Fourteen plug-in boards tap the cell voltages at the rear of a fuel cell stack, and we need 500 supports a year that lock their left edges in place yet let one finger free a board while the cells stay clamped. Taking x from the stack's middle and y from a plane 0.1 mm outside the cells' frames, the boards are 1.6 mm thick, with undersides at y 8 and left edges at x -57; tabs on the cells begin at x -54.5, and the cover's inner faces lie at x -73.5 and y 16.9, with its service opening to the right of x -59. Two insulators, 339.9 mm apart, opening by up to 1.5 mm as the cells swell and closing by up to 1.5 mm as the pack settles, each offer a 5.7 x 2.7 mm peg, 9 mm long, at x -65, y 3, while the boards must be free to move up and down with their cells, which reach about 335 V with no load, and 90 °C.

A board must lock at any height and still follow its cells, so the catch is one continuous barb along an extruded profile. Flame-retardant polycarbonate insulates and is springy enough for it.

The barb overlaps the board by 0.8 mm. Its underside is flat, so a pull alone doesn't open it, and it stands 0.5 mm off the board, at y 10.1. The 1.2 mm wall behind it bends over about 8.6 mm as a board snaps in: 1.5 x 1.2 x 0.8 / 8.6² = 1.9% strain.

A gap of 0.05 mm is too small for the boards to snap in and slide reliably. A board may be 0.16 mm thicker than 1.6 mm, the extruded gap about 0.15 mm narrower, and as the wall bends, the ledge on it rises some 0.15 mm more than the barb: 0.46 mm together, which the 0.5 mm covers.

Above the barb the wall runs on as a lip to y 15.5. That is 5.9 mm beyond the board's face, where a finger can push it aside, and 1.4 mm inside the cover. The board's nearest pins are bare and live, and lie 7 mm from its edge, within that finger's reach. So the stack must be shut down, purged of hydrogen, discharged and measured dead before anyone reaches in. The ledge under the board is 1.8 mm wide and stops 0.7 mm short of the cells' tabs.

A closed chamber takes both pegs, glued below and sliding above. The rail is 336.4 mm long, which leaves 3.5 mm for settling and growth in heat.

The part in CadQuery (millimetres):

```python
"""Snap rail."""

import cadquery as cq

CELLS, PITCH = 335, 1.0
END_SHEET_T = 0.91
SHIM_T = 3.04
PACK_H = CELLS * PITCH + 2 * END_SHEET_T
CLEAR_H = PACK_H + SHIM_T  # between the insulators, the same in every stack
SETTLE, GROWTH, CUT_PLAY = 1.5, 1.5, 0.5  # how much the pack shortens with age, polycarbonate grows when hot, and the margin that cut pieces leave
RAIL_H = 8
RAIL_WALL = 1.5
RAIL_CHAMBER_H = 3
RAIL_L = CLEAR_H - SETTLE - GROWTH - CUT_PLAY
SNAP_RAIL_CHAMBER = (-68, -62)
BOARD_T = 1.6
TAP_LEFT = -57
TAP_PLAY, LEDGE, BARB, BARB_ARM, BARB_H, RELEASE_H = 0.15, 1.8, 0.8, 1.2, 2, 15.5
CATCH_Y = RAIL_H + BOARD_T + 0.5  # room for a thick board, a narrow extrusion and the ledge's rise as the wall bends


def block(left, right, low, high):
    return [(left, low), (right, low), (right, high), (left, high)]


def rail_chambers(spans, grow=0.0):
    """The rail's closed chamber or, grown by its wall, the tube round it. The insulators' pegs enter the chamber."""
    chambers = cq.Sketch()
    for left, right in spans:
        chambers = (
            chambers.push([((left + right) / 2, RAIL_WALL + RAIL_CHAMBER_H / 2)])
            .rect(right - left + 2 * grow, RAIL_CHAMBER_H + 2 * grow)
            .reset()
        )
    return chambers.vertices().fillet(1.2).reset()


def snap_rail(length):
    """A barb on a springy wall keeps the tap boards plugged in, and lets them follow their cells up and down. A finger on the lip above it frees them."""
    wall_x = TAP_LEFT - TAP_PLAY
    back_x = wall_x - BARB_ARM
    floor = cq.Workplane("XY").polyline(block(SNAP_RAIL_CHAMBER[0], wall_x, 0, RAIL_WALL)).close().extrude(length)
    barb = (
        cq.Workplane("XY")
        .polyline([(back_x, 0), (wall_x, 0), (wall_x, CATCH_Y), (TAP_LEFT + BARB, CATCH_Y), (TAP_LEFT + BARB, CATCH_Y + 0.3),
                   (wall_x, CATCH_Y + BARB_H), (wall_x - BARB, RELEASE_H), (back_x - BARB, RELEASE_H), (back_x, CATCH_Y + BARB_H)])
        .close()
        .extrude(length)
    )
    ledge = cq.Workplane("XY").polyline(block(wall_x, TAP_LEFT + LEDGE, RAIL_H - BARB_ARM, RAIL_H)).close().extrude(length)
    tube = cq.Workplane("XY").placeSketch(rail_chambers([SNAP_RAIL_CHAMBER], RAIL_WALL)).extrude(length)
    chamber = cq.Workplane("XY").placeSketch(rail_chambers([SNAP_RAIL_CHAMBER])).extrude(length)
    return floor.union(barb).union(ledge).union(tube).cut(chamber)


result = snap_rail(RAIL_L)
```
